A robot's helmet is made in two halves, front and rear, that meet in a line across the ears. At each ear one visible part must clamp both halves to the frame inside and carry a decorative cap.

Distances count from the helmet's ear seat, along the ear's axis.

- Ear seat: a flat pocket, 82.6 mm in diameter, with a 56 mm hole in its middle.
- Frame: 11 mm behind the seat, 3 mm thick, with four M3 threads on a 71 mm circle.
- Cap: 60 mm in diameter. It has a rim 6 mm wide and 5 mm deep, and is glued in.
- Load: the weight of a light plastic shell, and knocks.
- It is seen from close by, so it needs a clean finish. 40 are needed each year.

Clamping two halves with one part means bridging their parting line, so I use a full ring with screws on both sides of that line. It is turned from 6061, since every face except the screw holes is round.

The ring is 82 mm across, which leaves 0.3 mm all round in the pocket, and 8 mm thick. A 60.05 mm recess, 5 mm deep, takes the cap with a thin glue line. Its floor is 3 mm thick and runs in to a 48 mm bore, so the cap's 6 mm rim rests on it fully.

Between recess and edge, 11 mm of solid ring remain, and the 71 mm screw circle runs along the middle. The counterbores are 6.2 mm wide and leave about 2.4 mm on each side. They are 3.2 mm deep, so the M3 heads sink in flush. An M3 × 20 screw then passes ring and shell and fills the frame's thread. A 1.5 mm chamfer softens the outer edge.

The part in build123d (millimetres):

```python
"""Ear ring."""

import math
from functools import cache
from typing import NamedTuple
from build123d import *

BOND = 0.05
PITCH = {2: 0.4, 2.5: 0.45, 3: 0.5, 4: 0.7, 5: 0.8, 6: 1, 8: 1.25}
CLEARANCE = {2: 2.4, 2.5: 2.9, 3: 3.4, 4: 4.5, 5: 5.5, 6: 6.6}
COUNTERBORE = {2.5: 5.2, 3: 6.2, 4: 8.2, 5: 9.5}
CAP = "ISO4762"
FLAT = "ISO10642"
EAR_D = 82
EAR_CAP_D = 60
EAR_SEAT = 73
EAR_T = 8
EAR_SCREWS = 71
HEAD_FRAME_HALF = 62
Z = Vector(0, 0, 1)
CUT = Mode.SUBTRACT
DOWN = (Align.CENTER, Align.CENTER, Align.MAX)


def polar(r, angle, centre=(0, 0)):
    return centre[0] + r * math.cos(math.radians(angle)), centre[1] + r * math.sin(math.radians(angle))


def turned(*corners, mode=Mode.ADD):
    """Revolves a half section about z, from corners (diameter, z); a third number chamfers that corner."""
    points, path = [Vector(c[0] / 2, 0, c[1]) for c in corners], []
    for k, corner in enumerate(corners):
        p = points[k]
        path += [p + (points[j % len(points)] - p).normalized() * corner[2] for j in (k - 1, k + 1)] if len(corner) > 2 else [p]
    revolve(Face(Wire.make_polygon(path)), Axis.Z, mode=mode)


def frame(origin, z=Z, x=None):
    return Plane(origin, x_dir=x, z_dir=z).location


def spots(way, points):
    """Places on a face that looks along way."""
    return tuple(frame(p, way) for p in points)


def circle(count, d, z=0, start=None, way=Z):
    """A bolt circle about z, symmetric about the x axis."""
    first = 180 / count if start is None else start
    return spots(way, [(*polar(d / 2, first + 360 * k / count), z) for k in range(count)])


def holes(places, d, depth, countersink=0):
    with Locations(*places):
        Cylinder(d / 2, depth, align=DOWN, mode=CUT)
        if countersink:
            Cone(d / 2, countersink / 2, (countersink - d) / 2, align=DOWN, mode=CUT)


class Bolts(NamedTuple):
    """Like screws: places on the face that they enter, and grip, the depth at which their thread begins to hold."""
    places: tuple
    standard: str
    m: float
    length: float
    grip: float
    sink: float = 0

    @property
    def name(self):
        return f"{self.standard} M{self.m:g}x{self.length:g}"

    @property
    def head(self):
        return 0.1 if self.standard == FLAT else self.sink

    @property
    def thread(self):
        return math.ceil(2 * (self.head + self.length - self.grip + 1.6 * PITCH[self.m])) / 2

    def at(self, *frames):
        return self._replace(places=tuple(f * p for f in frames for p in self.places))

    def mouths(self):
        return [p * Pos(0, 0, -self.grip) for p in self.places]


def clear(*sets):
    """Clearance holes, with countersink or counterbore."""
    for b in sets:
        holes(b.places, CLEARANCE[b.m], b.grip + 1, round(2.24 * b.m + 0.2, 1) if b.standard == FLAT else 0)
        if b.sink:
            holes(b.places, COUNTERBORE[b.m], b.sink)


EAR_BOLTS = Bolts(circle(4, EAR_SCREWS, EAR_T), CAP, 3, 20, EAR_T + EAR_SEAT - HEAD_FRAME_HALF, 3.2)


@cache
def make_ear_ring():
    with BuildPart() as ring:
        turned((EAR_CAP_D - 12, 0), (EAR_D, 0), (EAR_D, EAR_T, 1.5), (EAR_CAP_D + BOND, EAR_T, 0.5), (EAR_CAP_D + BOND, 3), (EAR_CAP_D - 12, 3))
        clear(EAR_BOLTS)
    return ring.part


result = make_ear_ring()
```
